A worm gearmotor tilts a ball launcher's head through this part, a 134 mm link and a 55 mm lever. The lever must swing 44° between the two dead centres, so that the motor can't drive it further. The motor's 8 mm shaft stands 15 mm out of a steel upright and has a flat 3 mm from its axis; screw heads near it rise 2.75 mm from the upright. The link turns on a shoulder screw with a 9.5 mm long M5 thread, and its seat must lie 16 mm out from the upright. The motor's peak torque is 5 N m, in both directions, and each shot can jolt the part with up to 9 N m.

The swing sets the throw: 55 × sin 22° is 20.6 mm, and 20.5 mm is used. The link's screw sets the thickness, since its 9.5 mm thread needs a 10 mm piece. With its outer face at 16 mm, the back then stands 6 mm off the upright and passes over the screw heads, and 9 mm of shaft is gripped.

The crank is milled from 6061-T6 flat bar, 20 mm wide with round ends, and both holes are made in one set-up so that the throw holds. Across the 8 mm bore, where a 3 mm pin hole also crosses the crank, 9 N m gives only about 21 MPa.

An M4 set screw enters from the short end and bears on the shaft's flat. It is cheap and easy to reach, but it's the weak point: reversing jolts could work it loose. It gets a locking patch, but that doesn't make it strong enough: by handbook values an M4 set screw holds about 1.7 kN at the shaft's surface, and 1.7 kN × 4 mm is 6.8 N m, 2.2 N m short of the jolts. So a hardened 3 x 20 mm pin carries the torque. It sits in a 3 mm hole across the crank's 20 mm width, at mid-thickness and right through the shaft. At 9 N m the pin carries 1.1 kN on each side of the shaft, about 160 MPa in shear. The motor's designer is asked for the shaft's hole, drilled 2.8 mm, 11 mm out from the upright and parallel to the flat. The crank's hole is drilled 2.8 mm too, and the two are reamed together to 3 mm before the motor is fitted, so that the pin presses in tight, and crank and motor then stay a pair. The set screw stays to take up play. The joint's grip has to be tested at 9 N m, and so has the shaft, which the hole weakens.

The part in FreeCAD (millimetres):

```python
"""Crank. The motor shaft's axis is x = y = 0; z = 0 is the outer face, 16 mm out from the upright, which lies toward -z."""

import FreeCAD as App
import Part
from FreeCAD import Vector

GEAR_SHAFT = (8, 3)
CRANK_R = 20.5
CRANK_W = 20
CRANK_T = 10
CROSS_PIN_D = 3
X = Vector(1, 0, 0)
Y = Vector(0, 1, 0)
DOWN = Vector(0, 0, -1)

r = CRANK_W / 2
outline = Part.Wire([
    Part.LineSegment(Vector(0, -r, 0), Vector(CRANK_R, -r, 0)).toShape(),
    Part.Arc(Vector(CRANK_R, -r, 0), Vector(CRANK_R + r, 0, 0), Vector(CRANK_R, r, 0)).toShape(),
    Part.LineSegment(Vector(CRANK_R, r, 0), Vector(0, r, 0)).toShape(),
    Part.Arc(Vector(0, r, 0), Vector(-r, 0, 0), Vector(0, -r, 0)).toShape(),
])
crank = Part.Face(outline).extrude(DOWN * CRANK_T)
crank = crank.cut(Part.makeCylinder(GEAR_SHAFT[0] / 2, CRANK_T, Vector(0, 0, 0), DOWN))
crank = crank.cut(Part.makeCylinder(2.5, CRANK_T, Vector(CRANK_R, 0, 0), DOWN))
crank = crank.cut(Part.makeCylinder(2, CRANK_W / 2, Vector(-CRANK_W / 2, 0, -CRANK_T / 2), X))
# the cross pin carries the torque; its hole is reamed together with the shaft's
crank = crank.cut(Part.makeCylinder(CROSS_PIN_D / 2, 2 * CRANK_W, Vector(0, -CRANK_W, -CRANK_T / 2), Y))

result = crank
Part.show(result)
```
